This is the table at the rear of a tray handling cell, through which stacks of trays rise from below. It also carries the devices that find and align the top trays. Datum: mid-width, and the front face of the front rail.

- Two slotted rails, 40 mm wide, run across at y = 20 and y = 620, between side rails 2,000 mm apart.
- Two pairs of stacks are centred at x = ±510. Each pair takes 615 mm in width and reaches from y = 65 to 445.
- Eight light barriers, 27 x 42 mm, stand at y = 488 and look at reflectors of the same size at y = 22. They are ±70 and ±250 from each pair's centre. Their threads and cables are underneath.
- Four air cylinders, 85 N each, stand at y = 80, ±352 from the pairs' centres. Each has its air port underneath and is adjustable by 8 mm each way along x.
- Between the stacks of each pair, a fence is fixed to the front edge.
- At x = -1,000, a gusset stands on the table over each rail, against the frame's post. Its M6 hole is 30 mm from the post, and the screw goes on through the table into the rail.
- 12 a year.

Everything stands on one level, so I use a single flat plate: 10 mm aluminium, 1,999 x 640, laser-cut and then drilled and tapped. It weighs about 20 kg, and 10 mm is enough for M4 threads without inserts.

The two openings are 660 x 417 mm. They leave 22.5 mm beside the trays, 20 in front and 17 behind. The strip in front is only 45 mm deep, just enough for the 42 mm reflectors, and the front rail lies under it.

Sensors and fences are screwed from below through countersunk holes, so the plate lies flat on its rails. Each sensor's cable drops through a 12 mm hole beneath it. Under each cylinder is a slot of 26 x 12, in which the air fitting moves when the cylinder is adjusted. Six M6 screws hold the plate to the rails.

The model, in build123d:

```python
"""Deck. The origin is at mid-width, on the underside, 200 in front of the front rail's front face: y here is the brief's y plus 200."""

import math
from build123d import *

PITCH = {2: 0.4, 3: 0.5, 4: 0.7, 5: 0.8, 6: 1.0, 8: 1.25, 10: 1.5, 16: 2.0}
CLEAR = {2: 2.4, 3: 3.4, 4: 4.5, 5: 5.5, 6: 6.6, 8: 9, 10: 11}
GROMMET = (12, 9, 10)
P = 40
WIDTH = 2080
DEPTH = 1680
SPAN = WIDTH - 2 * P
POST_Y = (DEPTH - P) / 2
MID_Y = 220
GUSSET_HOLE = 30
DECK_T, DECK_Y, OPENING_W, OPENING_Y = 10, (MID_Y - P / 2, DEPTH / 2), 660, (245, 662)
MAGAZINE_X = 510
SENSOR_X = (-250, -70, 70, 250)
SENSOR_Y = (222, 688)
PUSHER_Y = 280
PUSHER_AT = 352
PUSHER_SLOTS = 28
PUSHER_SLOT_X = 384
FITTING_HOLE = 12
PUSHER_PORT, DECK_SLOT = 8, 26  # behind the cylinder's middle, underneath; the slot in the deck lets the pusher be set 8 each way
FENCE_SCREWS = ((0, 211), (0, 234))
CUT = Mode.SUBTRACT
HERE, OVER = Location(), Rot(180, 0, 0)
SIDES = (-1, 1)


def polar(radius, degrees):
    return radius * math.cos(math.radians(degrees)), radius * math.sin(math.radians(degrees))


def outline(circles, plane=Plane.XY, inset=0.0):
    """The face inside the tangents round the circles, drawn in by inset."""
    normals = [math.degrees(math.atan2(b[1] - a[1], b[0] - a[0]) - math.acos((a[2] - b[2]) / math.dist(a[:2], b[:2]))) for a, b in zip(circles, [*circles[1:], circles[0]])]
    on = lambda c, angle: Vector(c[:2]) + Vector(polar(c[2] - inset, angle))
    edges = []
    for k, circle in enumerate(circles):
        start, end = normals[k - 1], normals[k]
        sweep = (end - start) % 360 if circle[2] > 0 else -((start - end) % 360)
        edges.append(Edge.make_three_point_arc(on(circle, start), on(circle, start + sweep / 2), on(circle, end)))
        edges.append(Edge.make_line(on(circle, end), on(circles[(k + 1) % len(circles)], end)))
    return plane * Face(Wire(edges))


def rounded(x0, x1, y0, y1, r):
    return [(x0 + r, y0 + r, r), (x1 - r, y0 + r, r), (x1 - r, y1 - r, r), (x0 + r, y1 - r, r)]


def turned(profile):
    """The solid of a profile of (radius, z) about z."""
    return Solid.revolve(Face(Wire.make_polygon([(r, 0, z) for r, z in profile])), 360, Axis.Z)


def spots(place, points, z=0.0):
    return [place * Pos(x, y, z) for x, y in points]


def repeat(solid, places, mode=Mode.ADD):
    with Locations(*places):
        add(solid, mode=mode)


def drill(places, d, depth, lead=0.0, above=0.0):
    """Flat-bottomed holes down from each place, with a lead-in, and cleared so far above it."""
    mouth = [(d / 2, -lead), (d / 2 + lead, 0)] if lead else []
    repeat(turned([(0, -depth), (d / 2, -depth), *mouth, *([(d / 2 + lead, above)] if above or not lead else []), (0, above)]), places, CUT)


def tap(places, m, depth, through=False, point=140):
    """Tapped holes; a blind one has its core hole four pitches deeper."""
    core, end = (m - PITCH[m]) / 2, depth + 4 * PITCH[m]
    tip = [(0, -depth)] if through else [(0, -end - core / math.tan(math.radians(point / 2))), (core, -end), (core, -depth)]
    repeat(turned([*tip, (m / 2, -depth), (m / 2, 0), (0, 0)]), places, CUT)


def countersink(places, m, depth):
    rim = 1.12 * m  # ISO 10642
    repeat(turned([(0, -depth), (CLEAR[m] / 2, -depth), (CLEAR[m] / 2, CLEAR[m] / 2 - rim), (rim, 0), (0, 0)]), places, CUT)


def in_magazines(points):
    return [(side * MAGAZINE_X + x, y) for side in SIDES for x, y in points]


DECK_SCREWS = [(x, y) for x in (GUSSET_HOLE - SPAN / 2, 0, SPAN / 2 - 14) for y in (MID_Y, POST_Y)]
PUSHER_SCREWS = [(side * PUSHER_SLOT_X, PUSHER_Y + y * PUSHER_SLOTS / 2) for side in SIDES for y in SIDES]
SENSOR_LEAD = 14
DECK_GROMMETS = in_magazines([(x, SENSOR_Y[1] + SENSOR_LEAD) for x in SENSOR_X])
PUSHER_PORTS = in_magazines([(side * (PUSHER_AT + PUSHER_PORT), PUSHER_Y) for side in SIDES])

with BuildPart() as deck:
    with BuildSketch():
        add(outline(rounded(0.5 - SPAN / 2, SPAN / 2 - 0.5, *DECK_Y, 2)))
        for side in SIDES:
            add(outline(rounded(side * MAGAZINE_X - OPENING_W / 2, side * MAGAZINE_X + OPENING_W / 2, *OPENING_Y, 5)), mode=CUT)
        with Locations(*PUSHER_PORTS):
            SlotOverall(DECK_SLOT, FITTING_HOLE, mode=CUT)
    extrude(amount=DECK_T)
    drill(spots(HERE, DECK_SCREWS[:2] + DECK_SCREWS[4:], DECK_T), CLEAR[6], DECK_T)
    countersink(spots(HERE, DECK_SCREWS[2:4], DECK_T), 6, DECK_T)
    countersink([p * OVER for p in spots(HERE, in_magazines([(x, y) for x in SENSOR_X for y in SENSOR_Y]))], 4, DECK_T)
    drill(spots(HERE, DECK_GROMMETS, DECK_T), GROMMET[0], DECK_T)
    tap(spots(HERE, in_magazines(PUSHER_SCREWS), DECK_T), 4, DECK_T, through=True)
    countersink([p * OVER for p in spots(HERE, in_magazines(FENCE_SCREWS))], 5, DECK_T)

result = deck.part
```
